Hold a small height radar on the leg of a spraying drone without drilling the leg. The leg is a 20 mm tube; take its axis as z and the datum. The radar's flat back touches the tube at y = -10. Its back has two M3 threads, 8 mm deep, at x = ±15, on a line square to the leg. Your part goes behind the tube and is drawn toward the radar by two M3 x 30 screws.

The radar weighs 60 g, so 2 g is little more than 1 N, but vibration never stops and the unit must not creep round the tube. It gets wet with spray. One per aircraft, 300 a year.

Three hundred small blocks do not pay for a mould, and the load is about 1 N, so I print it in PA12 powder, which stands the wet.

It is a block 40 mm wide and 14 high with a U-shaped channel of 10 mm radius that fits the tube. Its front stops at y = -6, 4 mm short of the radar's back. The screws can therefore always pull the tube hard against the radar, and that squeeze stops creep.

Behind the tube 4 mm of nylon remains, which makes the block 20 mm deep. An M3 x 30 screw then passes 20 mm of nylon and the 4 mm gap, and enters the radar's thread by 6 of its 8 mm. The 3.4 mm holes have 3.3 mm of wall on either side.

CAD program (CadQuery, mm):

```python
"""Radar saddle. Draws the radar's back against the leg."""

import cadquery as cq

CLEAR = {2.5: 2.7, 3: 3.4, 4: 4.5, 5: 5.5}
LEG_D = 20
RADAR_SCREW_X = 15
SADDLE_W = 14
SADDLE_T = 4
SADDLE_GAP = 4
SIDES = (-1, 1)

front, back = SADDLE_GAP - LEG_D / 2, LEG_D / 2 + SADDLE_T

leg = (
    cq.Workplane("XY", origin=(0, -LEG_D / 2, 0))
    .slot2D(2 * LEG_D, LEG_D, 90)
    .extrude(SADDLE_W / 2, both=True)
)
screws = (
    cq.Workplane("XZ", origin=(0, back, 0))
    .pushPoints([(s * RADAR_SCREW_X, 0) for s in SIDES])
    .circle(CLEAR[3] / 2)
    .extrude(back - front)
)
saddle = (
    cq.Workplane("XY", origin=(0, front, 0))
    .box(2 * RADAR_SCREW_X + 10, back - front, SADDLE_W, centered=(True, False, True))
    .edges("|Z")
    .fillet(2)
    .cut(leg)
    .cut(screws)
)

result = saddle
```
